Above a film roller, a distance piece joins the roller's fixed rod to the plate that holds its top. From the roller's upper face as datum, the rod's end is 11.98 across and stands 5 high; the plate's underside is at 22. An M8 screw comes down through an 8.2 mm hole in the plate into the rod. The roller, 25.4 across, and its bearing turn just below and mustn't be touched. The rod brings up to 65 N sideways. Film is threaded past this spot by hand, so nothing may snag it. With three in each machine, 450 are made a year, for indoor use.

The screw's clamping force must pass through this piece into the rod and nowhere near the bearing. I turn it from free-cutting bar, 22.2 mm across, slimmer than the roller, so film slides by.

It is 21 long and starts 1 mm above the roller. From below, a bore of 12.08 goes 4 mm deep and fits over the rod's end with 0.1 mm of play. The rod's end then meets the bottom of that bore, so the length from rod to plate is set by steel on steel and the 1 mm gap stays open however hard the screw is drawn. An 8.2 mm hole takes the screw through.

The full width bears on the plate and keeps the rod upright. The outer rims and the mouth of the lower bore are broken by 0.3 mm.

CAD program (CadQuery, mm):

```python
"""Roller collar. z = 0 on its underside, 1 mm above the roller's upper face; HEAD_Z, ROLLER_TOP, COLLAR_Z and ROD_TOP are heights in the machine."""

import cadquery as cq

BEARINGS = {6001: (12, 28, 8), 6204: (20, 47, 14), 6206: (30, 62, 16), 6801: (12, 21, 5), 6802: (15, 24, 5)}
HEAD_Z = 634
ROLLER_TOP = 612
COLLAR_D, COLLAR_Z, ROD_TOP = 22.225, ROLLER_TOP + 1, ROLLER_TOP + 5  # the collar sits on the rod's end, clear of the upper bearing
JOURNAL_D = BEARINGS[6801][0] - 0.02

top = HEAD_Z

length = top - COLLAR_Z
sleeve = (
    cq.Workplane("XY")
    .circle(COLLAR_D / 2)
    .extrude(length)
    .edges("%CIRCLE")
    .chamfer(0.3)
    .faces("<Z")
    .workplane()
    .cboreHole(8.2, JOURNAL_D + 0.1, ROD_TOP - COLLAR_Z)
    .faces("<Z")
    .edges(cq.selectors.RadiusNthSelector(0))
    .chamfer(0.3)
)

result = sleeve
```
